Wherever a robot's cable bundle meets a moving joint, a slit rubber block grips each cable, and this frame surrounds the block and squeezes it; six per robot make 1800 a year. The block measures 54 × 54 × 10 mm free and must end at 52 × 52, pushed by a loose steel bar 5 mm thick along one side, which has to be set from outside with the clamp closed. With the block's centre as datum, the seat below has a 48 mm window and M5 threads at (±26, ±39), and a cover plate of 68 × 94 mm lies on top under the same four screws.

The frame is 10 mm thick like the block, so seat and cover plate hold the rubber by its rim; when squeezed it closes on the cables, and bulges a little into the window. Its opening is 52 mm wide, which squeezes the block by 2 mm as it goes in, and 59 mm long: 54 for the free block and 5 for the bar. An opening for the squeezed block and the bar, 57 mm, is 2 mm too short: the block has to be forced in lengthwise too, and the bar then lies against the end wall, where the screws have no squeeze left to give. The extra 2 mm lie at the screws' end, which still leaves over 3 mm to the fixing holes.

Two M5 threads run in from the short end at 12 mm either side of the middle. Their set screws drive the bar. The opening leaves 14 mm of thread, and a 16 mm screw ends flush when it has driven the bar its 2 mm. They pass clear between the four 5.5 mm fixing holes.

The outline matches the cover plate, 68 × 94 mm, and leaves 8 mm at the sides. 5052 sheet is laser-cut at this thickness and needs no paint; only the holes and threads are drilled afterwards.

The model, in OpenSCAD:

```openscad
// Clamp frame.

$fn = 96;

eps = 1;

CLEARANCE = 5.5;  // M5
SET_SCREW = 5;

GROMMET = [68, 94];
GROMMET_RADIUS = 6;
GROMMET_SCREWS = corners(52, 78);
GROMMET_THICK = 10;

BLOCK = 54;
BLOCK_SQUEEZED = 52;
BLOCK_RADIUS = 0.5;
CLAMP_BAR = 5;
CLAMP_END = BLOCK - BLOCK_SQUEEZED / 2 + CLAMP_BAR;  // the opening's end wall: the block goes in at its free length, with the bar behind it
CLAMP_THREADS = [-12, 12];

function corners(length, width) =
    [for (s = [[1, 1], [-1, 1], [-1, -1], [1, -1]]) [s.x * length / 2, s.y * width / 2]];

// A rectangle by its limits.
module slab(x0, x1, y0, y1, radius) {
    offset(r = radius) offset(delta = -radius)
        translate([x0, y0]) square([x1 - x0, y1 - y0]);
}

module clamp_frame_blank() {
    half = BLOCK_SQUEEZED / 2;
    linear_extrude(GROMMET_THICK)
        difference() {
            slab(-GROMMET.x / 2, GROMMET.x / 2, -GROMMET.y / 2, GROMMET.y / 2, GROMMET_RADIUS);
            slab(-half, half, -half, CLAMP_END, BLOCK_RADIUS);
        }
}

// screw holes
module clamp_holes() {
    for (p = GROMMET_SCREWS)
        translate([p.x, p.y, -eps])
            cylinder(d = CLEARANCE, h = GROMMET_THICK + 2 * eps);
}

// set screws
module clamp_threads() {
    for (x = CLAMP_THREADS)
        translate([x, CLAMP_END - eps, GROMMET_THICK / 2])
            rotate([-90, 0, 0])
                cylinder(d = SET_SCREW, h = GROMMET.y / 2 - CLAMP_END + 2 * eps);
}

difference() {
    clamp_frame_blank();
    clamp_holes();
    clamp_threads();
}
```
